A cart's battery lies in a tray that hangs under a frame of slotted rails on four legs. Design the leg. Datum: the tray's top face at z = 0, with the leg's axis upright.

- Tray: 3 mm sheet with a 9 mm hole on the axis, reached from below.
- Rail: 30 mm wide, underside at z = 139, with an 8 mm T-slot along its middle. A cast corner bracket ties leg to rail on one side; its legs are 28 mm long, with M5 holes 18 mm from the corner.
- A cable clip with an M5 screw sits on the inboard side, at z = 73.5 on two legs and z = 112.5 on the other two.
- Load: battery and tray weigh 13 kg, so 32 N hangs on each leg, with 20 N sideways in a hard stop.
- Dry indoor air.
- 40 a year.

The leg has to take M5 screws on two sides, at heights that differ from leg to leg, and a bolt in its foot. A 30 × 30 slotted profile in 6063 does all of this with one cut length. Bracket and clip hold by nuts in its 8 mm slots, so the same leg fits all four places and needs no cross holes.

It is sawn to 139 mm, the distance from tray to rail. The profile's 6.8 mm core hole is the right size for an M8 thread, so the foot is only tapped, 20 mm deep. The 32 N on an M8 thread's stress area of 36.6 mm² is under 1 MPa; the thread is that large because the hole is there. The leg is anodised with the thread masked.

CAD program (CadQuery, mm):

```python
"""Post."""

import cadquery as cq

DECK_TOP = 243  # this, RAIL_TOP, RAIL_LOW and TRAY_TOP are heights over the floor; the leg is built from z = 0
SHEET = 3  # the cart's deck, which lies on the rails
RAIL, RAIL_R = 30, 2  # T-slot profile 30 x 30, slot 8
SLOT, SLOT_LIP, SLOT_ROOM, SLOT_SIDE, SLOT_DEEP = 8, 2.1, 16.5, 5, 9
RAIL_CORE, RAIL_VOID, RAIL_VOID_AT = 6.8, 4.2, 11.6
RAIL_TOP = DECK_TOP - SHEET
RAIL_LOW = RAIL_TOP - RAIL
TRAY_TOP = 71
POST_L = RAIL_LOW - TRAY_TOP
POST_TAP = 20


def slot_side():
    """One side of the slot that opens to +x, from the lip inward."""
    half, room = RAIL / 2, SLOT_ROOM / 2
    return [(half - SLOT_LIP, SLOT / 2), (half - SLOT_LIP, room), (half - SLOT_SIDE, room), (half - SLOT_DEEP, room - SLOT_DEEP + SLOT_SIDE)]


side = [(RAIL / 2 + 1, SLOT / 2), *slot_side()]
slot = cq.Workplane("XY").polyline([*side, *[(x, -y) for x, y in side[::-1]]]).close().extrude(POST_L)

post = cq.Workplane("XY").rect(RAIL, RAIL).extrude(POST_L).edges("|Z").fillet(RAIL_R)
for angle in (0, 90, 180, 270):
    post = post.cut(slot.rotate((0, 0, 0), (0, 0, 1), angle))

post = (
    post.faces("<Z")
    .workplane(origin=(0, 0, 0))
    .rarray(2 * RAIL_VOID_AT, 2 * RAIL_VOID_AT, 2, 2)
    .hole(RAIL_VOID)
    .pushPoints([(0, 0)])
    .hole(RAIL_CORE)
    .pushPoints([(0, 0)])
    .hole(8, POST_TAP)  # M8 in the core hole
)

result = post
```
